Two of these hold a small camera between them in a drone's nose; 4,000 are needed a year.

- Datum: u forward from the front standoffs' axis, h up from the lower deck's underside.
- Lower deck: 3 mm thick, with slots 6.8 x 2.8 mm centred at u -14.75 and 8.25. A chin plate lies against its underside and closes the front slot from below.
- Upper deck: 2 mm thick, underside at h 38, one slot of the same size centred at u -2.25. It ends at about u 9.2. Screws into the standoffs draw it down.
- Camera: 19 mm square, 9 g, with an M2 thread in each side. Its pivot is normally at u 9.5, h 20.
- Users tilt it by hand from level to 40 degrees up, and move it about 5 mm up or down and 3 mm forward to suit other lenses.
- Load: 0.5 N from the camera at full thrust. The tilt must not slip.

A flat plate can do this without brackets, and the same piece serves both sides. It is routed from 2.5 mm carbon and epoxy plate.

Two tabs drop into the lower deck and one enters the upper, each with 0.3 mm of play for the raw sheet's thickness. Play alone would let the plate rattle, so its upper shoulder stands at h 38.15, which is 0.15 mm above the standoffs, and the deck's screws clamp it there. A shoulder only 0.04 mm above them would be too low: with 0.05 mm either way on the routed height and on the standoffs' length, the fit would run from a gap of 0.06 mm to a nip of 0.14 mm, and a plate with a gap rattles. At 0.15 mm the nip is 0.05 to 0.25 mm, for which the shoulder's height above the lower shoulders must be held within 0.05 mm. Round reliefs of 1.1 mm radius beside the tabs let the shoulders seat squarely. The lower tabs end at h 0.3: if they were as deep as the deck, the front one would stand on the chin plate where the deck's sheet runs thin, and hold the shoulders off.

Three slots, 2.2 mm wide, take the camera's M2 screw. They lie 5 mm apart in height, and each gives 4 mm of travel on a 35 degree slope, or 3.3 mm forward. The screw squeezes the plate against the camera, and friction holds the tilt.

The front edge bulges to about u 23 beside the lens. A short horn stands ahead of the upper deck.

The part in CadQuery (millimetres):

```python
"""Camera plate, lying flat: u runs along x, h along y and the thickness along z."""

import math

import cadquery as cq

M2_CLEAR = 2.2
INSIDE_R = 1.1  # least inside corner of the routed plates
MAIN_T = 3
TOP_T = 2
CHEEK_T = 2.5
STANDOFF_L = 35
LOW_TABS, HIGH_TAB = [(-18, -11.5), (5, 11.5)], (-5.5, 1)
TAB_END = 0.3  # the lower tabs stop short of the chin plate, even in a thin deck
CHEEK_NIP = 0.15  # the upper shoulder's height above the standoffs, so the upper deck clamps it; hold the height between the shoulders within 0.05
CHEEK_H, CHEEK_SHOULDER = MAIN_T + STANDOFF_L + TOP_T, MAIN_T + STANDOFF_L + CHEEK_NIP
CHEEK_NOSE = [(16.6, MAIN_T, 1), (23.8, 20.5, 6), (13, CHEEK_H, 1), (9.5, CHEEK_H, 0.5), (9.5, CHEEK_SHOULDER, 0)]
CHEEK_BACK = [(HIGH_TAB[0], 32.5, 2), (2.7, 18, 2), (1, 15, 2), (-15, 13, 3), (LOW_TABS[0][0], 9.7, 3)]
PIVOT_U, PIVOT_H = 9.5, 20
CHEEK_SLOT_L, CHEEK_SLOT_ANGLE, CHEEK_SLOT_STEP = 4, 35, (-1.8, 5)


def profile(corners, thickness):
    """A polygon with a radius at each corner."""
    body = cq.Workplane("XY").polyline([c[:2] for c in corners]).close().extrude(thickness)
    for x, y, *radius in corners:
        if radius and radius[0]:
            corner = cq.selectors.NearestToPointSelector((x, y, thickness / 2))
            body = body.edges("|Z").edges(corner).fillet(radius[0])
    return body


(a, b), (c, d), (e, f) = *LOW_TABS, HIGH_TAB
low, high = MAIN_T, CHEEK_SHOULDER
corners = [(a, TAB_END, 0.5), (b, TAB_END, 0.5), (b, low), (c, low), (c, TAB_END, 0.5), (d, TAB_END, 0.5), (d, low), *CHEEK_NOSE, (f, high), (f, CHEEK_H, 0.5), (e, CHEEK_H, 0.5), *CHEEK_BACK]
reliefs = [(b + INSIDE_R, low), (c - INSIDE_R, low), (d + INSIDE_R, low), (f + INSIDE_R, high), (CHEEK_NOSE[-1][0] - INSIDE_R, high)]

# each slot starts on the pivot line and runs off at its angle
slot_u = PIVOT_U + CHEEK_SLOT_L / 2 * math.cos(math.radians(CHEEK_SLOT_ANGLE))
slot_h = PIVOT_H + CHEEK_SLOT_L / 2 * math.sin(math.radians(CHEEK_SLOT_ANGLE))
slots = [(slot_u + k * CHEEK_SLOT_STEP[0], slot_h + k * CHEEK_SLOT_STEP[1]) for k in (-1, 0, 1)]

plate = (
    profile(corners, CHEEK_T)
    # the tabs' shoulders seat squarely
    .cut(cq.Workplane("XY").pushPoints(reliefs).circle(INSIDE_R).extrude(CHEEK_T))
    .cut(cq.Workplane("XY").pushPoints(slots).slot2D(CHEEK_SLOT_L + M2_CLEAR, M2_CLEAR, CHEEK_SLOT_ANGLE).extrude(CHEEK_T))
)

result = plate
```
